Coloured facing for one set of controls on a baker's stainless front panel.

Datum: centre of the control line; x across, y up.

1. Panel area free for it: 298 mm wide, from y = -45.5 to 42. At one side its last 2 mm curve back into a bend.
2. Panel openings, all at y = 0: 22 × 30 at x = -84; 11 × 30 at -55; 14.3 mm round at -31; 9 mm round at 22.5, with 4.5 mm holes 14 mm to each side; 40.5 wide × 50.5 high at 90.5.
3. The rectangular units snap in from the front, through this part. Their bezels are 32.5 mm high on the rockers and 57 mm on the timer. Their spring barbs stand 0.5 mm beyond the panel opening at top and bottom.
4. The units allow 0.5 mm for this part.
5. Greasy fingers, wet cloths, warmth; it must not feed a flame.
6. 3,000 a year.

Half a millimetre between bezel and panel calls for a film. I take flame-retardant polycarbonate, self-adhesive and printed red from behind, so that wiping never touches the ink.

It measures 297 × 86 mm, just inside the free area, with 6 mm corners that a cloth is less likely to lift. At one side it laps about 1 mm onto the bend, where it may lift first.

The round holes match the panel's. The rectangular openings are 1.2 mm taller than those behind them. The barbs stand 0.5 mm proud at each end, so they pass the film with 0.1 mm to spare and don't drag its edge into the panel. The bezels still cover the openings, by 0.65 mm at each end of the rockers.

A steel-rule die cuts outline and openings in one stroke, and costs little for a flat film.

The model, in OpenSCAD:

```openscad
// Overlay. Self-adhesive fascia film of one station.

$fn = 96;

M4_HOLE = 4.5;
FILM = 0.5;
OVERLAY = [297, 86, 6];  // width, length, corner radius
OVERLAY_DROP = 2;
POWER_X = -84;
ALARM_X = -55;
LAMP_X = -31;
KNOB_X = 22.5;
TIMER_X = 90.5;
// standard rocker cut-outs 22 x 30 and 11 x 30
POWER_W = 22;
ALARM_W = 11;
ROCKER_H = 30;
LAMP_HOLE = 14.3;
SHAFT_HOLE = 9;
STAT_PITCH = 28;  // thermostat face: two M4 at 28
TIMER_CUT = [40.5, 50.5];

module slab(width, length, radius) {
    offset(r = radius)
        square([width - 2 * radius, length - 2 * radius], center = true);
}

// Openings for one station's controls.
module cutouts(taller = 0) {
    for (c = [[POWER_X, POWER_W, ROCKER_H],
              [ALARM_X, ALARM_W, ROCKER_H],
              [TIMER_X, TIMER_CUT[0], TIMER_CUT[1]]])
        translate([c[0], 0])
            square([c[1], c[2] + taller], center = true);

    for (c = [[LAMP_X, LAMP_HOLE],
              [KNOB_X, SHAFT_HOLE],
              [KNOB_X - STAT_PITCH / 2, M4_HOLE],
              [KNOB_X + STAT_PITCH / 2, M4_HOLE]])
        translate([c[0], 0])
            circle(d = c[1]);
}

module overlay() {
    linear_extrude(height = FILM)
        difference() {
            translate([0, -OVERLAY_DROP])
                slab(OVERLAY[0], OVERLAY[1], OVERLAY[2]);
            cutouts(taller = 1.2);
        }
}

overlay();
```
